Sheets like this make up most of a motor's 44.8 mm stator stack. All sizes are from the shaft axis.

- Rotor: ten magnet poles, 29.2 mm across, up to 6,000 rpm.
- Twelve coils, one to a tooth, each of 46 turns of 0.53 mm wire over 0.18 mm slot paper. The wire is to be laid in ordered layers, and the finished coils nearly fill the slots.
- Body: an aluminium bore of 54.00 mm, fitted hot, which must still grip when warm.
- An M3 set screw comes in radially on the centre line of one tooth; its tip stops at a radius of 26.2 mm.
- The reaction to 3.81 N m of peak torque passes from the stack to the body.
- The bore must stay round after winding.
- 114 in each motor, 2,280,000 a year.

Ten poles at 6,000 rpm make the field alternate at 500 Hz, so I choose 0.35 mm M270-35A for low loss. This quantity pays for a progressive die.

Nearly full slots leave no lane for a winding needle. The die therefore shears each sheet into twelve segments, still joined by a tab of about 0.4 mm at the rim. The sheets stack as a round ring, which is snapped apart for winding and closes on the same faces. A 0.4 mm tongue in each joint locates one segment on the next.

The 30 mm bore leaves 0.4 mm of air round the rotor. Teeth are 4.2 mm wide, with 5.7 mm tips. Half a tooth's flux turns each way into the rim, which needs 2.1 mm and has at least 2.6 mm, also under the set screw's notch. The 54.08 mm outside gives 0.08 mm of shrink.

CAD program (FreeCAD, mm):

```python
"""Stator lamination. Twelve segments, sheared apart in the die but for a tab at the rim, so that they stack and bond as one ring.

The stack is snapped into its segments for winding, and these close again on the same faces.
Each cut has no width, and is drawn as a hairline"""

import FreeCAD as App
import Part
from FreeCAD import Vector
from math import radians, tan

TEETH = 12
HALF_PITCH = 180 / TEETH
STATOR_D, STATOR_BORE, SHRINK = 54, 30, 0.08
STATOR_SHEET = 0.35
TOOTH_W, TIP_W, TIP_X, YOKE_X, SLOT_R = 4.2, 5.7, 15.9, 23.6, 0.4
TONGUE_R, TONGUE_H, TAB, HAIRLINE = 25.9, 0.4, 0.4, 0.02  # the joint between two segments, and the tab at its rim
NOTCH_W = 3.1
NOTCH_R = 26.2

Z = Vector(0, 0, 1)


def prism(points):
    """A closed outline, as thick as the sheet."""
    return Part.Face(Part.makePolygon(points + points[:1])).extrude(Z * STATOR_SHEET)


def slot_outline(mouth_x, recess=0):
    """The slot between the tooth on x and the next. A recess widens it all round, and takes the tips off the teeth."""
    flank, yoke = TOOTH_W / 2 - recess, YOKE_X + recess
    tip = [(mouth_x, flank)] if recess else [(mouth_x, TIP_W / 2), (TIP_X, TIP_W / 2), (TIP_X, flank)]
    side = [Vector(x, y, 0) for x, y in [*tip, (yoke, flank)]]
    turn = App.Rotation(Z, 2 * HALF_PITCH)
    other = [turn.multVec(Vector(p.x, -p.y, 0)) for p in side]
    slot = prism(side + [Vector(yoke, yoke * tan(radians(HALF_PITCH)), 0)] + other[::-1])
    corners = [p + Z * (STATOR_SHEET / 2) for p in side[2 - bool(recess):] + other[2 - bool(recess):]]
    edges = [e for e in slot.Edges if any(e.CenterOfMass.distanceToPoint(p) < 1e-4 for p in corners)]
    return slot.makeFillet(SLOT_R, edges)


def joint_line(aside=0):
    """Where two segments meet: from the slot out to the tab, with a tongue that locates one on the other."""
    line = [(YOKE_X, 0), (TONGUE_R - TONGUE_H, 0), (TONGUE_R, TONGUE_H), (TONGUE_R + TONGUE_H, 0), (STATOR_D / 2 - TAB, 0)]
    turn = App.Rotation(Z, HALF_PITCH)
    return [turn.multVec(Vector(r, across + aside, 0)) for r, across in line]


recess = 0

# The seam of the bore is turned into a slot, that of the rim lies in the notch
bore = Part.makeCylinder(STATOR_BORE / 2, STATOR_SHEET).rotated(Vector(), Z, HALF_PITCH)
ring = Part.makeCylinder((STATOR_D + SHRINK) / 2, STATOR_SHEET).cut(bore)

slot = slot_outline(STATOR_BORE / 2 - 1.5, recess)
joint = prism(joint_line(-HAIRLINE / 2) + joint_line(HAIRLINE / 2)[::-1])
cuts = []
for i in range(TEETH):
    cuts.append(slot.rotated(Vector(), Z, i * 2 * HALF_PITCH))
    cuts.append(joint.rotated(Vector(), Z, i * 2 * HALF_PITCH))

notch = Part.makeBox(NOTCH_W, NOTCH_W, STATOR_SHEET, Vector(NOTCH_R, -NOTCH_W / 2, 0))
notch = notch.makeFillet(0.2, [e for e in notch.Edges if abs(e.CenterOfMass.z - STATOR_SHEET / 2) < 1e-4])
cuts.append(notch)

result = ring.cut(cuts)
Part.show(result)
```
